In a laboratory robot's arm, a motor at the rear must turn a small pinion that slides back and forth along the arm. This part carries the torque between them; each robot has four, so 1,200 are needed a year. Measure rearward from the rear face of the front bearing, a 623 with a 3 mm bore and 4 mm width. Over the four shafts, the pinion's middle may stand anywhere from 71.5 to 431.5 mm; it has a square hole 4.12 mm across. It runs in bearings of its own, which take the tooth forces. The motor's coupling begins at 437.5 mm and has the same square hole for 7.5 mm, with a set screw 3.7 mm in. Pushing down with 25 N at the pinion's 4.5 mm radius needs 0.113 N m, and twist should cost less than 0.1 mm there. The air is humid at times.

A pinion that slides and drives at once needs a profile that is the same all along. Bright 4 mm square bar has it as bought, so nothing is cut over the 360 mm where a pinion may stand. Round bar would need a long keyway. Stainless 303 stands the damp and turns easily.

Only the front end is machined: a round journal 3 mm across and 4 mm long, chamfered 0.3 mm to enter the bearing. It carries no torque. The square part is 444.9 mm long. It starts 0.1 mm behind the bearing and fills the coupling's square.

Twist is worst with the pinion far forward, 370 mm from the set screw. With 36 mm⁴ of torsion constant, 0.113 N m turns the bar 0.015 rad, or 0.07 mm at the pinion's radius. The shear stress is only 8.5 MPa, so stiffness sets the size, not strength.

CAD program (build123d, mm):

```python
"""Z shaft. Square bar along z, with a journal below z = 0.
z points rearward from 0.1 mm behind the front bearing's rear face. ARM_FRONT, NOSE_Y and COUPLING_Y also count rearward, but from a point 335.5 mm behind that face."""

from build123d import *

SHEET = 1.5
ARM_FRONT = -347
NOSE_Y = (ARM_FRONT + SHEET, ARM_FRONT + SHEET + 10)
SHAFT_AF = 4
JOURNAL_D = 3
BEARING_W = 4
COUPLING_Y = 102
SHAFT_L = COUPLING_Y + 7.5 - NOSE_Y[1] - 0.1


def block(xs, ys, zs, mode=Mode.ADD):
    with Locations(Vector(sum(xs), sum(ys), sum(zs)) / 2):
        Box(abs(xs[1] - xs[0]), abs(ys[1] - ys[0]), abs(zs[1] - zs[0]), mode=mode)


def outline(plane, corners):
    """A sketch through corners (u, v) or (u, v, radius)."""
    with BuildSketch(plane) as sketch:
        Polygon(*[c[:2] for c in corners], align=None)
        for u, v, *radius in corners:
            if radius and radius[0]:
                fillet(sketch.vertices().sort_by_distance((u, v, 0))[0], radius[0])
    return sketch.sketch


def turned(corners):
    """A half section (radius, z), revolved about z."""
    revolve(outline(Plane.XZ, corners), Axis.Z)


def about(size, middle=0):
    return (middle - size / 2, middle + size / 2)


with BuildPart() as shaft:
    block(about(SHAFT_AF), about(SHAFT_AF), (0, SHAFT_L))
    r = JOURNAL_D / 2
    turned([(0, -BEARING_W), (r - 0.3, -BEARING_W), (r, 0.3 - BEARING_W), (r, 0), (0, 0)])

result = shaft.part
```
